A cylinder's motor lies above its barrel and drives the screw by a belt behind both. This piece carries the motor and encloses the belt. Datum: the screw's axis and the bearing block's rear face.

- The block has a 60 mm pilot, 3 mm long, and four M8 threads on 76 x 34 mm.
- The motor's axis is 120 mm above, adjustable by 3 mm each way. It has a 95 mm pilot and four M8 screws on a 130 mm circle, and weighs 9.6 kg.
- The motor's screws enter two strips, 109.4 x 15 x 8 mm, which slide with it and must not turn.
- A tensioning cam pivots on an M6 screw, 3 mm to the side and 54.5 mm up.
- Pulleys are 71 mm across. Moving parts reach 66.5 mm behind the block.
- The bottom stands level with the front flange, 47.5 mm below the axis.
- A removable cover closes the rear. An M6 earth point is needed.
- Peak belt pull is 870 N. 300 a year.

One stiff piece has to hold both shafts parallel under the belt's pull. At 300 a year I pocket-mill it from a 6061-T6 block, without a casting tool, and anodise it black.

The outside is 130 x 240.5 x 70 mm. The 14 mm floor carries everything: a 60 mm pilot hole, M8 heads sunk 8.5 mm, and full thread for the cam's M6 screw. The motor's pilot and its four screws sit in slots that allow 3 mm each way.

The pocket is 110 mm wide, so the strips slide with 0.3 mm at each end and cannot turn. It reaches 40.5 mm below the axis, 5 mm beyond the lower pulley. Corners of 12 mm radius suit a long cutter at 56 mm depth.

The cover is held by four M4 threads in the 10 mm side walls, and by two M5 screws that pass through the top corners from the front. The earth thread enters the floor's edge from the side. Anodising insulates, so this thread and a 14 mm spot round it are masked and stay bare metal for the lead's lug.

The part in build123d (millimetres):

```python
"""Belt case."""

import math
from types import SimpleNamespace as Sizes
from build123d import *

METRIC = {d: Sizes(pitch=p, head=h, key=k, clear=c, sink=s) for d, p, h, k, c, s in [
    (3, 0.5, 5.5, 2.5, 3.4, 6.5), (4, 0.7, 7, 3, 4.5, 8), (5, 0.8, 8.5, 4, 5.5, 10),
    (6, 1, 10, 5, 6.6, 11), (8, 1.25, 13, 6, 9, 14), (10, 1.5, 16, 8, 11, 17)]}
EDGE = 0.5
COVER_THREAD = 12
EARTH_THREAD = 10
SPIGOT_PLAY = 0.1
LARGE = Sizes(
    side=94, corner=8, bore=82, ties=72, rod=55,  # corner screws as ISO 15552 size 80
    block=40, block_corner=5, pilot=60, mounts=(76, 34), mount_screw=8,  # rear face of the bearing block
    screw=32, journal=25, journal_pitch=1.5, shaft=20, shaft_key=6,  # ball screw
    nut=50, nut_length=62, nut_flange=80, nut_flats=62, nut_flange_t=12, nut_circle=65, nut_screw=8,  # DIN 69051 ball nut
    bearing=62, bearing_w=17, bearing_z=3, shoulder=54, shim=50, spacer=(32, 5), locknut=38, locknut_t=15,  # 7305 B, which outlasts the ball screw
    gland=11, gland_bore=35, gland_circle=70, gland_screws=10, stop=50,
    rear_bumper=43, front_bumper=(65, 75), spigot=14, bush=(60, 25), wiper=(72, 8),
    piston=75, front_ring=49, rod_bore=46, rod_thread=48, end_thread=48, end_length=40, pitch=2, relief=1.5, thread=24)
FLANGE_W = 95
MOTOR_PILOT = 95
MOTOR_CIRCLE = 130
MOTOR_SCREW = 8
CASE_W = 130
CASE_TOP = 193
CASE_T = 70
CASE_R = 2
CASE_WALL = 14
CASE_SIDE = 10
CASE_RIM = 7
POCKET_R = 12
BELT_PITCH = 8
BELT_TEETH = 56
PULLEY_TEETH = 26
CENTRES = (BELT_TEETH - PULLEY_TEETH) * BELT_PITCH / 2
TENSION = 3  # an eccentric under the lower nut strip slides the motor this far each way
ECCENTRIC_D = 24
ECCENTRIC_SCREW = 6
STRIP_W = 15
COVER_SCREW, COVER_EDGE, COVER_SCREW_YS = 4, 5, (-30, 73)
TOP_SCREW, TOP_SCREW_EDGE, TOP_SCREW_SINK = 5, 9, 8  # two screws from the front hold the top of the cover
EARTH_SCREW, EARTH_AT = 6, (157, -10)  # for the bonding lead of the machine that it is built into
HIGH = (Align.CENTER, Align.CENTER, Align.MAX)
CUT = Mode.SUBTRACT


def grid(w, h):
    return [(i * w / 2, j * h / 2) for i, j in ((1, 1), (-1, 1), (-1, -1), (1, -1))]


def circle_of(d, count, start=0):
    return [(d / 2 * math.cos(a), d / 2 * math.sin(a)) for k in range(count) for a in [math.radians(start + 360 * k / count)]]


def sunk(d):
    """Depth of a counterbore."""
    return d + (1 if d > 8 else 0.5)


MOTOR_SPOTS = circle_of(MOTOR_CIRCLE, 4, 45)
COVER_SPOTS = [(i * (CASE_W / 2 - COVER_EDGE), y) for i in (1, -1) for y in COVER_SCREW_YS]
TOP_SPOTS = [(i * (CASE_W / 2 - TOP_SCREW_EDGE), CASE_TOP - TOP_SCREW_EDGE) for i in (1, -1)]
STRIP_HOLES = 2 * MOTOR_SPOTS[0][1]
ECCENTRIC_AT = TENSION, CENTRES - (STRIP_HOLES + STRIP_W + ECCENTRIC_D) / 2  # its pivot
CASE_BOTTOM = -FLANGE_W / 2


def back(z):
    return Plane((0, 0, z), x_dir=(-1, 0, 0), z_dir=(0, 0, -1))


def side(angle, r, z, across=0):
    """A face r from the axis that looks outward at this angle; its x runs along the cylinder."""
    c, s = math.cos(math.radians(angle)), math.sin(math.radians(angle))
    return Plane((r * c - across * s, r * s + across * c, z), x_dir=(0, 0, 1), z_dir=(c, s, 0))


def square(width, radius, height=None, y=0):
    with BuildSketch() as sketch:
        with Locations((0, y)):
            RectangleRounded(width, height or width, radius)
    return sketch.sketch


def sink(d, depth):
    """A round hole down from each active place."""
    Cylinder(d / 2, depth, align=HIGH, mode=CUT)


def tapped(d, depth, pitch=None):
    """A tapped hole, drilled three pitches deeper than its thread."""
    pitch = pitch or METRIC[d].pitch
    sink(d, depth)
    sink(round(d - pitch + 0.01, 1), depth + 3 * pitch)


def counterbored(d, through):
    sink(METRIC[d].clear, through)
    sink(METRIC[d].sink, sunk(d))


def case_outline(inset=(0, 0), radius=CASE_R):
    return square(CASE_W - 2 * inset[0], radius, CASE_TOP - CASE_BOTTOM - 2 * inset[1], (CASE_TOP + CASE_BOTTOM) / 2)


with BuildPart() as part:
    extrude(case_outline(), -CASE_T)
    chamfer(part.edges().group_by(Axis.Z)[-1], EDGE)
    extrude(Pos(0, 0, -CASE_WALL) * case_outline((CASE_SIDE, CASE_RIM), POCKET_R), CASE_WALL - CASE_T, mode=CUT)
    chamfer(part.faces().sort_by(Axis.Z)[0].inner_wires()[0].edges(), EDGE)
    CounterSinkHole(LARGE.pilot / 2, LARGE.pilot / 2 + EDGE, counter_sink_angle=90)
    with Locations(back(-CASE_WALL)), Locations(*grid(*LARGE.mounts)):
        counterbored(LARGE.mount_screw, CASE_WALL)
    with BuildSketch():
        with Locations((0, CENTRES)):  # the motor slides to tension the belt
            SlotCenterToCenter(2 * TENSION, MOTOR_PILOT + SPIGOT_PLAY, rotation=90)
            with Locations(*MOTOR_SPOTS):
                SlotCenterToCenter(2 * TENSION, METRIC[MOTOR_SCREW].clear, rotation=90)
    extrude(amount=-CASE_WALL, mode=CUT)
    with Locations(back(-CASE_T)), Locations(*COVER_SPOTS):
        tapped(COVER_SCREW, COVER_THREAD)
    with Locations(*TOP_SPOTS):
        sink(METRIC[TOP_SCREW].clear, CASE_T)
        sink(METRIC[TOP_SCREW].sink, TOP_SCREW_SINK)
    with Locations(ECCENTRIC_AT):
        sink(ECCENTRIC_SCREW, CASE_WALL)
    with Locations(side(0, CASE_W / 2, EARTH_AT[1], EARTH_AT[0])):
        tapped(EARTH_SCREW, EARTH_THREAD)

result = part.part
```
